This cover closes the swinging gearcase of a robot vacuum's right wheel and links it to the suspension.

Datum: pivot axis; joint face as 0; angles upward from the line pivot to axle (mm).
- Gearcase: 55 between end centres, end radius 15, room inside of radius 13. Gear pins, 2 across, at 13, 26 and 39 end 1.25 inboard; their gears start 9, 6 and 0.3 outboard. Four ST2.2 screws enter the gearcase from inboard: at 19.5 along the arm, 11.8 to each side, and at 45, 12.2 to each side.
- Axle bush at 55: 8 across, from 3.75 inboard to 0.25 outboard.
- Fixed plate, 4.55 to 7.55 inboard: pivot hole 8.3, and a curved slot 7.45 wide at radius 32 that limits the swing to 28°. At the upper stop its end is at 14°.
- Spring: pulls 18 N at radius 22.8, 117°, 5.65 outboard.
- Switch lever: rests at radius 18.9, 55°, from 3.65 inboard to 0.35 outboard, and must stay pressed for the first 17° of drop.
- Hair must stay out of the gears.
- 50,000 a year.

One piece can be lid, pivot, stop, spring post and switch cam, which keeps their positions true to each other. I mould it in PBT-GF30 for stiffness.

The plate is 2.25 mm thick. On its inboard side stand an 8 mm trunnion for the pivot hole and a 7 mm pin for the curved slot. The pin meets both ends of the slot and so gives both stops.

The spring's post is 4.6 mm at its tip and about 4.8 mm at its root. The pull bends it by 18 × 5.65 = 102 N·mm, or about 10 MPa. A pilot hole in its end takes a screw that keeps the hook on.

The cam is an arc of radius 18.9 mm about the pivot, 17° to each side of the lever's rest point, so small drops do not move the lever. A lip 1.5 mm high, round the pivot end and along part of each side, laps into the gearcase with 0.1 mm of play and bars hair there. Round the axle end only the flat joint keeps hair out. The gear pins, in 2.04 mm holes, centre the cover.

The trunnion's 4.6 mm bore opens toward the gears and ends 1.2 mm short of the trunnion's tip, as the stop pin's does. Run right through, it would leave hair a 4.6 mm hole into the gearcase.

The model, in build123d:

```python
"""Right gear cover. x runs from the pivot to the axle, y upward and z outboard; z = 0 is the plate's inboard face, so the joint face lies at z = 2.25."""

from math import asin, atan2, cos, degrees, hypot, radians, sin, tan
from build123d import *

DRAFT = 1.0
FINE_DRAFT = 0.6
PILOT = 1.7
CLEAR = 2.5
PIN = 2.0  # ISO 2338 dowel pins
PIN_SLIP = 2.04
PIVOT_Z = 31
WHEEL_R = 26
FINE_MODULE, PINION_TEETH, WHEEL_TEETH = 0.5, 13, 39
COARSE_MODULE, LAST_PINION_TEETH, OUTPUT_TEETH = 0.8, 12, 28
STAGE = FINE_MODULE * (PINION_TEETH + WHEEL_TEETH) / 2
ARM = 3 * STAGE + COARSE_MODULE * (LAST_PINION_TEETH + OUTPUT_TEETH) / 2
ARM_SLOPE = degrees(asin((PIVOT_Z - WHEEL_R) / ARM))
CASE_GAP, CASE_R, CASE_WIDE, CASE_WALL = 2.3, 15, 20, 2.25
GEAR_ZS = (11.25, 8.25, 2.55)
CASE_SCREWS = [(1.5 * STAGE, 11.8), (1.5 * STAGE, -11.8), (45, 12.2), (45, -12.2)]
AXLE_D = 5
BUSH_D = 8
TRUNNION_D = 8
PLATE_T = 3
STOP_R, STOP_ANGLE, STOP_D = 32, 14, 7
CRANK_R = 22.8
CRANK_ANGLE = 112
HOOK_D = 4.6
SPRING_Z = 10.2
SPRING_D = 7
HOOK_TIP, KEEPER_LONG = SPRING_Z + SPRING_D / 2 + 0.8, 5  # a washer-head screw in the post keeps the spring's hook on
DROP_SWITCH = (19, 20.3)
DROP_DWELL = 17  # degrees of the arm's swing through which a cam on its cover keeps the drop switch closed
SWITCH_SIZE = (12.8, 6.5, 5.8)
SWITCH_FACE = SWITCH_SIZE[1] - 1.5  # from the holes to the face that carries the lever
LEVER_AT = (-6, -SWITCH_FACE - 0.5)
LEVER_LONG = 12.8
LEVER_T = 0.3
LEVER_PRESSED = 0.5
LEVER_SET = 16  # only for LEVER_TIP, which this cover does not use
UP = (Align.CENTER, Align.CENTER, Align.MIN)


def level(z):
    return Plane.XY.offset(z)


def polar(r, angle, about=(0, 0)):
    return (about[0] + r * cos(radians(angle)), about[1] + r * sin(radians(angle)))


def lean(high, draft=DRAFT):
    return abs(high) * tan(radians(draft))


def posts(points, d, root, tip, mode=Mode.ADD, draft=FINE_DRAFT):
    """Round drafted bosses or pockets, d across at the tip."""
    radii = (d / 2 + lean(tip - root, draft), d / 2)
    with Locations(*[(x, y, min(root, tip)) for x, y in points]):
        Cone(*(radii if tip > root else radii[::-1]), abs(tip - root), align=UP, mode=mode)


def holes(points, d, z0, z1):
    with Locations(*[(x, y, min(z0, z1)) for x, y in points]):
        Cylinder(d / 2, abs(z1 - z0), align=UP, mode=Mode.SUBTRACT)


def sector(inner, outer, middle, arc, rounding=0):
    """The outline of a part of a ring."""
    with BuildSketch() as outline:
        with BuildLine():
            ends = [CenterArc((0, 0), r, middle - arc / 2, arc) for r in (inner, outer)]
            Line(ends[0] @ 0, ends[1] @ 0)
            Line(ends[0] @ 1, ends[1] @ 1)
        make_face()
        if rounding:
            fillet(outline.vertices(), rounding)
    return outline.sketch


LEVER_TIP, PRESSED_TIP = (polar(LEVER_T, -90 - angle, polar(LEVER_LONG, -angle, LEVER_AT)) for angle in (LEVER_SET, LEVER_PRESSED))
GEAR_PINS = [(k * STAGE, 0) for k in (1, 2, 3)]
CAM_AT = (DROP_SWITCH[0] - PRESSED_TIP[0], DROP_SWITCH[1] + PRESSED_TIP[1])  # where the drop switch's lever rests on its cam
AXLE_START = -1.5


def arm_outline(r):
    with BuildSketch() as outline:
        SlotCenterPoint((ARM / 2, 0), (ARM, 0), 2 * r)
    return outline.sketch


END_PLAY = 0.15

crank, stop = polar(CRANK_R, CRANK_ANGLE + ARM_SLOPE), polar(STOP_R, STOP_ANGLE)
reach, cam_start = -CASE_GAP - PLATE_T, degrees(atan2(CAM_AT[1], CAM_AT[0])) + ARM_SLOPE
with BuildPart() as cover:
    with BuildSketch():
        add(arm_outline(CASE_R))
        add(sector(CASE_R - 1, hypot(*CAM_AT), cam_start, 2 * DROP_DWELL, 0.6))  # the drop switch's cam, concentric with the pivot
        SlotCenterPoint((crank[0] / 2, crank[1] / 2), crank, HOOK_D + 3)
    extrude(amount=CASE_WALL)
    with BuildSketch(level(CASE_WALL)):  # the lip that laps into the gearcase against hair
        add(sector(CASE_R - 3.1, CASE_R - 2.1, 180, 170))
        with Locations((2.5 * STAGE, 0)), GridLocations(0, 2 * CASE_R - 5.2, 1, 2):
            Rectangle(18, 1)
    extrude(amount=1.5)
    posts([crank], HOOK_D, CASE_WALL, HOOK_TIP - CASE_GAP, draft=0.5)
    for pin, foot in zip(GEAR_PINS, GEAR_ZS):
        posts([pin], PIN + 2.2, CASE_WALL - 0.5, foot - END_PLAY)
    posts([(ARM, 0)], BUSH_D + 3.4, CASE_WALL - 0.5, AXLE_START - 0.4)
    posts([(0, 0)], TRUNNION_D + 3, 0, 0.2 - CASE_GAP)
    with Locations((0, 0, reach)):
        Cylinder(TRUNNION_D / 2, PLATE_T + 0.5, align=UP)
    posts([stop], STOP_D, 0, reach)
    holes([(0, 0)], TRUNNION_D - 3.4, reach + 1.2, CASE_WALL)  # its closed tip keeps hair out of the gears
    holes([stop], STOP_D - 3, reach + 1.2, CASE_WALL)
    holes([(ARM, 0)], BUSH_D - 0.05, AXLE_START, CASE_WALL)
    holes([(ARM, 0)], AXLE_D + 1, AXLE_START - 1, CASE_WALL)
    holes(GEAR_PINS, PIN_SLIP, 0.9, CASE_WIDE)
    holes(CASE_SCREWS, CLEAR, 0, CASE_WALL)
    holes([crank], PILOT, HOOK_TIP - CASE_GAP, HOOK_TIP - CASE_GAP - KEEPER_LONG - 0.6)

result = cover.part
```
